In the last link of a demolition arm, two side plates 86 mm apart need a web along their upper side, to make a stiff box. With x along the link from the wrist pin and y upward, the sides' upper edge is at y = 36 and rises behind x = 212, and a hydraulic cylinder lies along the top; when the tool is tilted right up, its pipe elbow comes down between the sides to y = 20.7 near x = 345 and its 46 mm eye to y = 27 at x = 428, while behind x = 210 nothing comes lower than y = 41. A 46 mm boss crosses the link at x = 526, the tool weighs up to 105 kg and hammers, and the yearly need is 60.

The web should lie as high as it can, where it adds most to the link's bending strength, but the cylinder needs the space ahead of x = 300. A flat web low enough for the elbow would waste depth near the wrist, where the bending moment is larger.

So I joggle it. From x = 130 to 215 its top lies at y = 32, at least 4 mm under the sides' edge, which leaves a corner for the weld. It drops 22 mm over the next 85 and runs on at y = 10 to x = 470. That clears the pipe elbow by 10.7 mm and the eye by 17.

It is laser cut from 6.35 mm S355, 86 mm wide, and bent twice with a 12.7 mm inside radius. The slope is only about 15 degrees, so the load passes the bends without a sharp turn. The front end stops 33 mm short of the boss.

The model, in OpenSCAD:

```openscad
// Link 3 back.

$fn = 96;

T6 = 6.35;
MIDDLE = 86;
BACK_3 = [[470, 10], [300, 10], [215, 32], [130, 32]];

// A point turned by an angle and laid off from an origin.
function turned(point, angle, origin = [0, 0]) =
    origin + [point[0] * cos(angle) - point[1] * sin(angle),
              point[0] * sin(angle) + point[1] * cos(angle)];

function heading(start, end) = atan2(end[1] - start[1], end[0] - start[0]);

// The arc that rounds a corner, moved to the left by a distance.
function bend(before, corner, after, t, radius, left) =
    let (
        angle = heading(before, corner),
        turn = (heading(corner, after) - angle + 540) % 360 - 180,
        r = radius + (turn > 0 ? t : 0),
        signed = sign(turn) * r,
        centre = turned([-r * tan(abs(turn) / 2), signed], angle, corner),
        steps = ceil($fn * abs(turn) / 360)
    )
    [for (k = [0 : steps]) turned([0, left - signed], angle + turn * k / steps, centre)];

// The rounded path, moved to the left by a distance.
function side(path, t, radius, left) =
    let (n = len(path) - 1)
    [
        turned([0, left], heading(path[0], path[1]), path[0]),
        for (i = [1 : n - 1])
            each bend(path[i - 1], path[i], path[i + 1], t, radius, left),
        turned([0, left], heading(path[n - 1], path[n]), path[n])
    ];

// The section of a sheet that lies to the left of a path and is bent with that inside radius.
module strip(path, t, radius) {
    outer = side(path, t, radius, 0);
    inner = side(path, t, radius, t);
    polygon([each outer, for (i = [len(inner) - 1 : -1 : 0]) inner[i]]);
}

linear_extrude(height = MIDDLE, center = true)
    strip(BACK_3, T6, 2 * T6);
```
